One small rod steadies the knee's sliding spring seat. A linear bush with a 6 mm bore runs on it over 9 mm of travel.

Take the base plate's top face as datum. There the rod stands in a 6.02 mm recess, 1 mm deep, with a 3.4 mm hole through the 5 mm of plate below. The knee housing's underside is 88 mm above datum and has a 3.02 mm hole, 10 mm long, in line with the recess. Side plates set that 88 mm, and the rod must never push the housing off them.

Expect up to 1.3 N m of tilting moment from the bush. It's dry and indoors, and we make two a year.

Bought shafting is already hardened and ground to the 6 mm that the bush wants, so the work is only at the ends. At 1.3 N m it bends with about 61 MPa, far below what the steel bears.

The full diameter is 88.7 mm long: 1 mm in the recess and 87.7 above it. That stops 0.3 mm short of the housing, so the side plates alone set the height.

Above this a turned pin, 3 mm across and 8 long, enters the housing's hole. It locates the rod sideways and is free lengthways. At the foot an M3 thread, 7.5 mm deep, takes a screw through the base, which pulls the rod down into its recess. All outer ends are chamfered 0.3 mm.

The model, in CadQuery:

```python
"""Guide rod, upright. The origin lies in the middle of its foot, 1 mm below the base plate's top face.

FLOOR_BOTTOM (the housing's underside) and BASE_TOP (the base plate's top face) are heights from the knee's axis.
"""

import cadquery as cq

LEAD_IN = 0.3
PITCH = {2: 0.4, 2.5: 0.45, 3: 0.5, 4: 0.7, 5: 0.8, 6: 1}  # ISO 261 coarse
FLOOR_BOTTOM = -35.5
BASE_TOP = -123.5
ROD_D, ROD_PIN_D, ROD_PIN_L, ROD_TAP, ROD_SEAT = 6, 3, 8, 7.5, 1
ROD_FLOAT = 0.3  # under the housing, whose height the side plates set


def core_depth(d, depth):
    return round(depth + 1.5 * PITCH[d] + 0.2, 1)


def tapped_hole(wp, d, depth):
    """A blind thread with the tap drill's hole below it."""
    return wp.cboreHole(d - PITCH[d], d, depth, core_depth(d, depth))


ROD_L = FLOOR_BOTTOM - ROD_FLOAT - BASE_TOP + ROD_SEAT

rod = (
    cq.Workplane("XY")
    .circle(ROD_D / 2)
    .extrude(ROD_L)
    .faces("<Z or >Z")
    .edges()
    .chamfer(LEAD_IN)
    .faces(">Z")
    .workplane()
    .circle(ROD_PIN_D / 2)
    .extrude(ROD_PIN_L)
    .faces(">Z")
    .edges()
    .chamfer(LEAD_IN)
)
rod = tapped_hole(rod.faces("<Z").workplane(), 3, ROD_TAP)

result = rod
```
